On a flapping robot the hindwing trails below the forewing during the upstroke. It must not trail by more than 20°, and it should be caught softly.

Geometry at the place for this link, 96 mm out from the flap axis, with the hindwing at rest:
- Forewing: its back is the datum height, and its rear edge the datum for length.
- Hindwing: its front edge is 10.5 mm further back, and its back 9 mm higher, tilted up 4° outward.
- The hindwing hinges on a fore-and-aft line 72 mm inboard, level with a point 2 mm below the datum height.
- Both wings are thin polyester cloth, free on their backs here for at least 25 mm from the edge.
- Worst upward pull on the hindwing: its 0.19 N m over 72 mm, or 2.6 N.
- It must not push the hindwing off its rest position, and it bends at every beat.

10 a year, and 10 mirrored.

A link that only pulls, and folds away at rest, can be a strip of cloth. I use the wings' own 0.08 mm ripstop polyester, which glues well to them. Taut, it slants to the rear, so it pulls with 2.6 × 18.6 / 15.4 = 3.1 N; at 15 mm wide that is 3.1 / 1.2 = 2.6 MPa.

The strip is a step: a foot 22 mm long on the back of each wing, and an upright of about 7 mm between two folds of 1 mm radius. The folds are creased over a warm wire, so the strip keeps its shape at rest and doesn't press on the hindwing. The upper foot is tilted by 4° to lie flat.

Its free length sets the limit. Between the two cloth edges there are about 18.6 mm of strip. With the hindwing 20° down, the edges are about 19 mm apart, so the strip comes taut just before that. Each foot still has more than 15 mm of its length glued down.

CAD program (OpenSCAD, mm):

```openscad
// Left coupling strip. A step of cloth whose two feet are glued to the backs of the two wings.
//
// x points outward from the strip's middle, y to the rear, and z up from the forewing's back. The lower fold begins at y = 0, which lies 5.5 mm behind the forewing's rear edge.

$fn = 96;
eps = 0.001;

HIND_RISE = 4;
CLOTH = 0.08;
// underside of the cloth above the wing's hinge
FORE_SKIN_Z = 2;
HIND_SKIN_Z = 6;

// The rod lies against the underside of the forewing's skin.
ROOT_ROD_S = 24;
ROOT_ROD_D = 4;
ROOT_ROD_Z = FORE_SKIN_Z - ROOT_ROD_D / 2;

STRIP_S = 96;
STRIP_WIDTH = 15;
STRIP_FOOT = 22;
STRIP_FOLD = 1;

// Length of the strip's upright part between its two folds, at its middle.
hind_back = ROOT_ROD_Z + (HIND_SKIN_Z + CLOTH - STRIP_FOLD) / cos(HIND_RISE) + (STRIP_S - ROOT_ROD_S) * tan(HIND_RISE);
strip_rise = hind_back - (FORE_SKIN_Z + CLOTH) - (STRIP_FOLD + CLOTH);

outside = STRIP_FOLD + CLOTH;
upper_z = outside + strip_rise;

// A foot and its fold, with the fold's axis along x.
module fold() {
    rotate([90, 0, 90])
        linear_extrude(STRIP_WIDTH, center = true) {
            intersection() {
                difference() {
                    circle(outside);
                    circle(STRIP_FOLD);
                }
                translate([0, -outside]) square(outside);
            }
            translate([-STRIP_FOOT, -outside]) square([STRIP_FOOT, CLOTH]);
            // overlap with the upright part
            translate([STRIP_FOLD, 0]) square([CLOTH, eps]);
        }
}

module upright() {
    half = STRIP_WIDTH / 2;
    dx = half * cos(HIND_RISE);
    dz = half * sin(HIND_RISE);
    translate([0, outside, 0])
        rotate([90, 0, 0])
            linear_extrude(CLOTH)
                polygon([
                    [-half, outside],
                    [half, outside],
                    [dx, upper_z + dz],
                    [-dx, upper_z - dz]
                ]);
}

union() {
    // lower
    translate([0, 0, outside]) fold();
    // upper
    translate([0, outside + STRIP_FOLD, upper_z])
        rotate([0, -HIND_RISE, 0])
            rotate([180, 0, 0])
                fold();
    upright();
}
```
